This housing carries a robot forearm's roll drive on the elbow. Measure x forward from the elbow's front face, y and z from the roll axis. Elbow: M8 at y ±58, z −55 and 68; 6 mm dowels at y ±61, z 10. Reducer: rear face at x 39, pilot 66 mm, eight M4 on 77 mm, body 110 mm. Behind it, x 11 to 21, run a 58 mm gear on the axis and a 37 mm pinion 45.5 mm above. Their motor plate lies on the elbow-side face: M5 at y ±41, z −41 and 58; 6 mm dowels at y ±39, z 40. In front, a 115 mm ball bearing sits at x 122 to 135, then a 127 × 6 mm lip seal. The turning forearm reaches into the seal with a 115 mm land; its shoulder begins at x 147. A 4 mm gauge plate must fit the front rim's right side. Bending 612 N m, roll 100 N m, both peak. Greased inside. 120 a year.

Reducer, bearing and seal must share one axis, or the bearing fights the reducer's own. So their seats open toward the front and are bored in one set-up, stepping down from 127 to 115, 112 and 66 mm.

The body is a round nose about 140 mm across, on a flange 33 mm thick that bolts to the elbow. A 12 mm wall between them carries the reducer. Behind it two overlapping round pockets, 89 and 45 mm, are milled for the gears. The motor plate's dowels sit in the same flange and hold the gears' centres.

Bending is light work for the nose: with 138 mm outside and 112 mm inside, 612,000 / 146,000 = 4 MPa. Aluminium is therefore enough, and A356 sand-casts well at 120 a year. The nose ends at x 145, 2 mm short of the forearm's shoulder, with a notch in its rim for the gauge.

CAD program (CadQuery, mm):

```python
"""J4 housing. Carries the J4 reducer, its gear stage and the forearm's front bearing.
J4 is the roll axis, from which y and z are measured; the elbow's front face is at x = 147."""

import math
import cadquery as cq

WRIST_GAUGE = 4
STOCK = 3
LEAN = 1.1
LEAD_IN = 0.5
PITCH = {5: 0.8}
CLEARANCE = {4: 4.5, 8: 9}
HEAD = {8: 13}                                                  # ISO 4762
GRIP = 0.02                                                     # by which a bore is tight on its bearing


def grid(us, vs):
    return [(u, v) for u in us for v in vs]


def both(size):
    return (-size, size)


WAVE_25 = dict(outer=110, pilot=66, case_pcd=77, screws=8)
SEAL_J4 = (115, 127, 6)
BEARING_6818 = (90, 115, 13)
BOX_X = (-65, 147)
BOX_HALF = 70
NOSE_D, NOSE_END, NOSE_FLANGE_Z, NOSE_FLANGE_END = 140, 292, (-72, 88), 180
NOSE_SCREWS, NOSE_DOWELS = grid(both(58), (-55, 68)), grid(both(61), [10])          # to the elbow
J4_BULKHEAD = (174, 186)
J4_MODULE = 1
J4_TEETH = (35, 56)
J4_CENTRES = J4_MODULE * sum(J4_TEETH) / 2
GEAR_ROOM = [(WAVE_25["case_pcd"] + 12, (0, 0)), (J4_MODULE * J4_TEETH[0] + 10, (0, J4_CENTRES))]
J4_PLATE_DOWELS = grid(both(39), [40])                          # hold the centres of the J4 gears
J4_PLATE_SCREWS = [*grid(both(41), [-41]), *grid(both(41), [58])]
SPINDLE_END = 282
J4_NOTCH_R, J4_NOTCH_X = 66, (284, 312)                         # floor and ends of the zeroing notches


def square_to_x(level):
    """The workplane square to the roll axis: local x is y, local y is z."""
    return cq.Workplane("YZ", origin=(level, 0, 0))


def drafted(us, vs, radius, start, end):
    """A rounded block along x that narrows by LEAN on every side."""
    width, height, length = us[1] - us[0], vs[1] - vs[0], end - start
    inset = length * math.tan(math.radians(LEAN))
    root = cq.Sketch().rect(width, height).vertices().fillet(radius)
    tip = cq.Sketch().rect(width - 2 * inset, height - 2 * inset).vertices().fillet(radius - inset)
    return (
        cq.Workplane("YZ", origin=(start, sum(us) / 2, sum(vs) / 2))
        .placeSketch(root, tip.moved(cq.Location(cq.Vector(0, 0, length))))
        .loft()
    )


def turned(rows):
    """Revolves an outline of (diameter, level) about the roll axis."""
    return cq.Workplane("XY").polyline([(x, d / 2) for d, x in rows]).close().revolve(360, (0, 0, 0), (1, 0, 0))


def bored(mouth, steps):
    """A stepped bore from the front: steps of (diameter, floor), each with its lead-in."""
    rows, top = [(0, mouth)], mouth
    for d, floor in steps:
        rows += [(d + 2 * LEAD_IN, top), (d, top - LEAD_IN), (d, floor)]
        top = floor
    return turned([*rows, (0, top)])


back, end = BOX_X[1] - STOCK, NOSE_END + STOCK
flange = drafted(both(BOX_HALF + 2.5), NOSE_FLANGE_Z, 10, back, NOSE_FLANGE_END)
nose = turned([(0, back + 8), (NOSE_D + 2, back + 8), (NOSE_D + 2, NOSE_FLANGE_END - 2), (NOSE_D - 2.5, end), (0, end)])
pad = drafted((-NOSE_D / 2 - 1.5, -30), both(25), 4, NOSE_FLANGE_END - 4, 268)      # pad of the rating plate
part = flange.union(nose).union(pad)

# Takes the machining stock off both ends
part = part.intersect(square_to_x(BOX_X[1]).rect(200, 200).extrude(NOSE_END - BOX_X[1]))

seal, bearing = NOSE_END - SEAL_J4[2] - 1, SPINDLE_END - BEARING_6818[2] - 2
part = part.cut(bored(NOSE_END, [
    (SEAL_J4[1], seal),
    (BEARING_6818[1] - GRIP, bearing),
    (WAVE_25["outer"] + 2, J4_BULKHEAD[1]),
    (WAVE_25["pilot"], J4_BULKHEAD[0]),
]))
for d, centre in GEAR_ROOM:
    part = part.cut(square_to_x(BOX_X[1]).center(*centre).circle(d / 2).extrude(J4_BULKHEAD[0] - BOX_X[1]))

part = (
    part.copyWorkplane(square_to_x(J4_BULKHEAD[0]))
    .polarArray(WAVE_25["case_pcd"] / 2, 22.5, 360, WAVE_25["screws"])
    .circle(CLEARANCE[4] / 2)
    .cutBlind(J4_BULKHEAD[1] - J4_BULKHEAD[0])
)
part = (
    part.copyWorkplane(square_to_x(NOSE_FLANGE_END))
    .pushPoints(NOSE_SCREWS)
    .cboreHole(CLEARANCE[8], HEAD[8] + 1, 9)
)

# Blind threads, drilled three pitches deeper
tap_drill = round(5 - PITCH[5] + 0.001, 1)
for points, d, depth in [
    (NOSE_DOWELS, 6, 12),
    (J4_PLATE_DOWELS, 6 - GRIP, 12),
    (J4_PLATE_SCREWS, 5, 13),
    (J4_PLATE_SCREWS, tap_drill, 13 + 3 * PITCH[5]),
]:
    part = part.copyWorkplane(square_to_x(BOX_X[1])).pushPoints(points).circle(d / 2).cutBlind(depth)

# Zeroing notch in the right side of the rim
root, mouth = -J4_NOTCH_R - WRIST_GAUGE / 2, -J4_NOTCH_R - 2 * WRIST_GAUGE
part = part.cut(
    square_to_x(J4_NOTCH_X[0])
    .center((root + mouth) / 2, 0)
    .slot2D(root - mouth + WRIST_GAUGE, WRIST_GAUGE)
    .extrude(NOSE_END - J4_NOTCH_X[0])
)

result = part
```
